- Raises a robot arm above a workbench and carries all its loads down to the bench.
- Datum: the bench top, on the column's centre line.
- Below: the bench, with four M8 screws coming up on a 40 mm square.
- Above: a round plate, 149 mm across, its underside 160 mm over the bench. Four M8 screws come down through it on the same 40 mm square and reach 14 mm below its underside.
- Loads at the top: 150 N m of tilting in any direction, 150 N m of twist, and about 240 N of weight.
- Indoors, with dust and splashes.
- 3,000 a year.

Both ends need M8 threads on the same 40 mm square, and the section between them must resist tilting and twist in every direction. An extruded 80 × 80 mm profile on a 40 mm grid has four screw ports exactly there, so the piece is only sawn to 160 mm and tapped. A milled block would waste most of its metal.

The ports are 6.8 mm, the tapping size for M8, and run right through. Each end is threaded 18 mm deep, which leaves 4 mm beyond the upper screws.

Tilting is worst across a diagonal, where one screw takes most of it: 150 / 0.0566 = 2,650 N. The 14 mm of engagement spreads that over nearly twice the screw's diameter in soft aluminium.

The profile has two 8.2 mm slots on each side and hollows in its middle and corners.

The model, in build123d:

```python
"""Column."""

import math
from build123d import *

COLUMN, COLUMN_H, COLUMN_GRID = 80, 160, 40
COLUMN_THREAD = 18
UNDER = (Align.CENTER, Align.CENTER, Align.MAX)
CUT = Mode.SUBTRACT


def sin(angle):
    return math.sin(math.radians(angle))


def cos(angle):
    return math.cos(math.radians(angle))


def spaced(n, between=False):
    """n angles all round; between: half a step on."""
    return [360 / n * (k + between / 2) for k in range(n)]


def corners(apart):
    return [(i * apart[0] / 2, j * apart[1] / 2) for i in (1, -1) for j in (1, -1)]


def drill(places, d, depth):
    """Holes along -z of each place, in the piece that is being built."""
    with Locations(*places):
        Cylinder(d / 2, depth, align=UNDER, mode=CUT)


def column_outlines():
    """The profile's outline, and its hollows other than the four screw ports: slot 8, on a 40 grid."""
    h, g = COLUMN / 2, COLUMN_GRID / 2
    slot = [(0, -4.1), (4.3, -4.1), (4.3, -10), (7, -10), (12.3, -4.5), (12.3, 4.5), (7, 10), (4.3, 10), (4.3, 4.1), (0, 4.1)]
    side = [(h - deep, y + across) for y in (-g, g) for deep, across in slot] + [(h - 4 + 4 * cos(a), h - 4 + 4 * sin(a)) for a in range(0, 91, 15)]

    def quarter(points, a):
        return [(x * cos(a) - y * sin(a), x * sin(a) + y * cos(a)) for x, y in points]

    heart = [(16, -12), (25, -12), (31, -7), (h - 3, -7), (h - 3, 7), (31, 7), (25, 12), (16, 12)]
    corner = [(h - 7.5, h - 7.5), (h - 2.5, h - 7.5), (h - 2.5, h - 3.5), (h - 3.5, h - 2.5), (h - 7.5, h - 2.5)]
    return [p for a in spaced(4) for p in quarter(side, a)], [[p for a in spaced(4) for p in quarter(heart, a)]] + [quarter(corner, a) for a in spaced(4)]


outline, hollows = column_outlines()
ports = [(x, y, COLUMN_H) for x, y in corners((COLUMN_GRID, COLUMN_GRID))]
with BuildPart() as piece:
    with BuildSketch():
        Polygon(*outline, align=None)
        for hollow in hollows:
            Polygon(*hollow, align=None, mode=CUT)
    extrude(amount=COLUMN_H)
    drill(ports, 6.8, COLUMN_H)
    drill(ports, 8, COLUMN_THREAD)
    drill([(x, y, COLUMN_THREAD) for x, y, _ in ports], 8, COLUMN_THREAD)  # for the screws of the bench

result = piece.part
```
